What's needed is a pivot that also holds two plates together in a dog buckle. The plates are 2 mm thick, have 4.6 mm holes, and must stay 3.2 mm apart. Next to the lower plate a 2 mm latch arm with a 5.65 mm hole swings by about 11 degrees; it must stay free and must not climb along the pivot. A 2.5 mm plastic peg has to pass right through the middle and is fixed beyond the far end. The pivot's own ends may stand at most 1 mm proud of the plates.

The arm pulls sideways with 200 N in use and 980 N in the pull test, mostly into the lower plate. The buckle gets wet. We use 80,000 a year, set by hand at a bench press.

A plain rivet would clamp the arm as it is set, so this one has shoulders. A 5.5 mm journal, 2.2 mm long, leaves the 2 mm arm 0.2 mm of play. Above it an 8 mm collar, 1 mm thick, keeps the arm down, and together they hold the plates 3.2 mm apart.

The ends are 4.5 mm in diameter and pass through the plates. Their rims are rolled out to 6.2 mm and stand 0.7 mm proud. A 2.6 mm bore lets the peg through and leaves thin rims, which roll over lightly without swelling the journal.

The hollow end at the lower plate has 10.6 mm² of steel, so 980 N shears it at 92 MPa. Stainless 304 wire is enough. It is cold-headed, which also hardens the journal where the arm rubs, then hollowed from both ends and pierced.

CAD program (CadQuery, mm):

```python
"""Pivot rivet."""

import cadquery as cq

PLATE = 2
TENON = 4.5
BORE = 2.6
JOURNAL = 5.5
COLLAR_D = 8
COLLAR_L = 1
RIM_D = 6.2
RIM_H = 0.7
ARM_PLAY = 0.1
JOURNAL_L = PLATE + 2 * ARM_PLAY

# hollow, so that its rims roll over lightly; its shoulders leave the arm free
rivet = (
    cq.Workplane("XY", origin=(0, 0, -PLATE - RIM_H))
    .circle(RIM_D / 2).extrude(RIM_H)
    .faces(">Z").workplane().circle(TENON / 2).extrude(PLATE)
    .faces(">Z").workplane().circle(JOURNAL / 2).extrude(JOURNAL_L)
    .faces(">Z").workplane().circle(COLLAR_D / 2).extrude(COLLAR_L)
    .faces(">Z").workplane().circle(TENON / 2).extrude(PLATE)
    .faces(">Z").workplane().circle(RIM_D / 2).extrude(RIM_H)
    .faces("<Z or >Z").edges().fillet(RIM_H / 2)
    .faces(">Z").workplane().hole(BORE)
)

result = rivet
```
